Inside a meter box, an insulating block with live jaws and lugs must stand off the back wall. Design the support between them.

Positions are from the meter's centre, on the back wall's inner face.
- The block's flat back lies 19.4 mm in front of the wall.
- Four M5 screws hold the block, 59 to each side and 15.5 above and below. They go in from the front, with the wall closed behind.
- Two wire meter seats stand on the same plane, each held by an M5 screw 57 out. Their legs come down 67.5 out.
- Pushing the meter home puts 445 N on the seats, about 220 N each.
- Tightening a cable lug puts 31 N m on the block.
- A neutral lug fills the space from 70 right.
- Live washers, 14 across, lie 71.5 left and 55.9 above and below, just inside the block's back. Keep 12.7 of air to them.
- Damp outdoor air; 20,000 a year.

The support has to be stiff and threaded, with no access from behind. A hat section in 2.5 galvanised steel does this in one piece. It comes from a progressive die, is spot welded to the wall by two feet with 14 of flat, and is powder coated with the threads masked.

It is 19.4 deep, to meet the block's back. The web is 137 wide: it reaches 68.5 out, under the seat legs at 67.5, and stops 1.5 short of the neutral lug. At 67 high it takes all six screws and still leaves over 15 to the nearest live washer.

Sheet of 2.5 holds only about three turns of M5 thread. Collars drawn 2 deep toward the wall make that 4.5, or more than five turns.

The lug torque reaches the four block screws at a radius of 61, so each takes 31 / (4 x 0.061) = 127 N sideways. Bends have an inner radius of one thickness.

CAD program (CadQuery, mm):

```python
"""Bridge. The origin is on the meter's centre, at the back of the web, 16.9 in front of the wall; X is right, Y up, Z to the front."""

import cadquery as cq

DEPTH = 120
T = 1.6
BACK_X = DEPTH - T
BLOCK_X = 99
BLOCK_SCREWS = (118, 31)
BRIDGE_W, BRIDGE_H, BRIDGE_T, BRIDGE_FOOT, COLLAR_H = 137, 67, 2.5, 14, 2
SEAT_SCREW = 57
BRIDGE_FLAT = BRIDGE_H / 2 - 2 * BRIDGE_T
BRIDGE_DROP = BACK_X - BLOCK_X - 4 * BRIDGE_T
BRIDGE_SCREWS = [
    *[(x * BLOCK_SCREWS[0] / 2, y * BLOCK_SCREWS[1] / 2) for x in (-1, 1) for y in (-1, 1)],
    (SEAT_SCREW, 0),
    (-SEAT_SCREW, 0),
]

# one half of the bent strip, its underside on the Y axis, then the other half
bridge = (
    cq.Workplane("YZ")
    .hLine(BRIDGE_FLAT)
    .tangentArcPoint((BRIDGE_T, -BRIDGE_T))
    .vLine(-BRIDGE_DROP)
    .tangentArcPoint((2 * BRIDGE_T, -2 * BRIDGE_T))
    .hLine(BRIDGE_FOOT)
    .vLine(BRIDGE_T)
    .hLine(-BRIDGE_FOOT)
    .tangentArcPoint((-BRIDGE_T, BRIDGE_T))
    .vLine(BRIDGE_DROP)
    .tangentArcPoint((-2 * BRIDGE_T, 2 * BRIDGE_T))
    .hLine(-BRIDGE_FLAT)
    .close()
    .extrude(BRIDGE_W / 2, both=True)
    .mirror("XZ", union=True)
)

# drawn collars, tapped M5
collars = cq.Workplane("XY").pushPoints(BRIDGE_SCREWS).circle((5 + BRIDGE_T) / 2).extrude(-COLLAR_H)
bridge = (
    bridge.union(collars)
    .copyWorkplane(cq.Workplane("XY", origin=(0, 0, BRIDGE_T)))
    .pushPoints(BRIDGE_SCREWS)
    .hole(5)
)

result = bridge
```
